At each end of a spool valve, a stack of seal carriers is held in a 17 mm bore by this part, which also centres the end cap and lets air out from behind the piston. Measured inward from the body's end face, the bore's mouth is 18 mm wide and the stack ends at 9.3 mm, on six legs 1.8 mm square on a 14.1 mm circle; a vent chamber opens into the bore from about 2.7 to 15.3 mm. The flat cap closes the end face and has a 16.25 mm cylinder, whose piston comes to 2.5 mm outside that face, while a 10 mm spool passes through the middle; air at 10 bar can push the stack outward with 150 N, and 100,000 parts are needed a year.

The 150 N has to reach the cap, so the part is a hard strut 9.3 mm long between stack and cap. A flange 3 mm thick and 18.1 across presses into the 18 mm mouth and sits under the cap. A 16 mm register stands 2 mm proud to centre the cylinder, and stays 0.5 mm short of the piston.

The 12 mm hole clears the spool. Between the flange and a 2.3 mm end ring, windows 4 mm long open to the vent chamber. Three crossing webs, 1.5 mm thick, leave six struts there with about 24 mm² in all, so the stress is near 6 MPa, and it stays under 10 MPa beneath the stack's legs. Acetal carries both easily.

The webs lie so that the two mould halves form the windows directly and one slide forms the hole and register. A flat on the flange keeps the gate's stub off the bore.

CAD program (OpenSCAD, mm):

```openscad
// End cage.

$fn = 96;

BODY_L = 82;
FACE = BODY_L / 2;
DRAFT = 0.5;
PITCH = 9.5;
BORE = 17;
MOUTH_D = 18;
STACK_X = 3.2;
CAGE_D = 16.9;
END_CAGE_L = FACE - STACK_X - 3 * PITCH;
END_CAGE_ID = 12;
END_RING = 2.3;
FLANGE_T = 3;
REGISTER_D = 16;
REGISTER_L = 2;
CAGE_RIB = 1.5;
SIDE_RIBS = [-3, 3];
TIGHT = 0.1;
eps = 0.01;

module along_x(d, x0, x1) {
    translate([min(x0, x1), 0, 0])
        rotate([0, 90, 0])
            cylinder(d = d, h = abs(x1 - x0));
}

// A moulded round, d across at its start and drafted from there.
// It runs eps past both ends, along the same taper.
module cored_x(d, x0, x1) {
    length = abs(x1 - x0);
    way = sign(x1 - x0);
    translate([x0 - way * eps, 0, 0])
        rotate([0, way * 90, 0])
            cylinder(r1 = d / 2 + eps * tan(DRAFT),
                     r2 = d / 2 - (length + eps) * tan(DRAFT),
                     h = length + 2 * eps);
}

module brick(x0, x1, width, z0, z1) {
    translate([x0, -width / 2, z0])
        cube([x1 - x0, width, z1 - z0]);
}

// The windows between the ribs, seen along x.
module windows() {
    difference() {
        circle(r = BORE);
        square([CAGE_RIB, MOUTH_D], center = true);
        for (z = SIDE_RIBS)
            translate([0, z])
                square([MOUTH_D, CAGE_RIB], center = true);
    }
}

difference() {
    union() {
        along_x(CAGE_D, -END_CAGE_L, 0);
        along_x(MOUTH_D + TIGHT, -FLANGE_T, 0);
        along_x(REGISTER_D, -FLANGE_T, REGISTER_L);
    }
    cored_x(END_CAGE_ID, REGISTER_L, -END_CAGE_L);
    // a flat keeps the gate off the bore
    brick(-FLANGE_T - eps, eps, MOUTH_D, -MOUTH_D, -BORE / 2);
    translate([END_RING - END_CAGE_L, 0, 0])
        rotate([90, 0, 90])
            linear_extrude(height = END_CAGE_L - END_RING - FLANGE_T)
                windows();
}
```
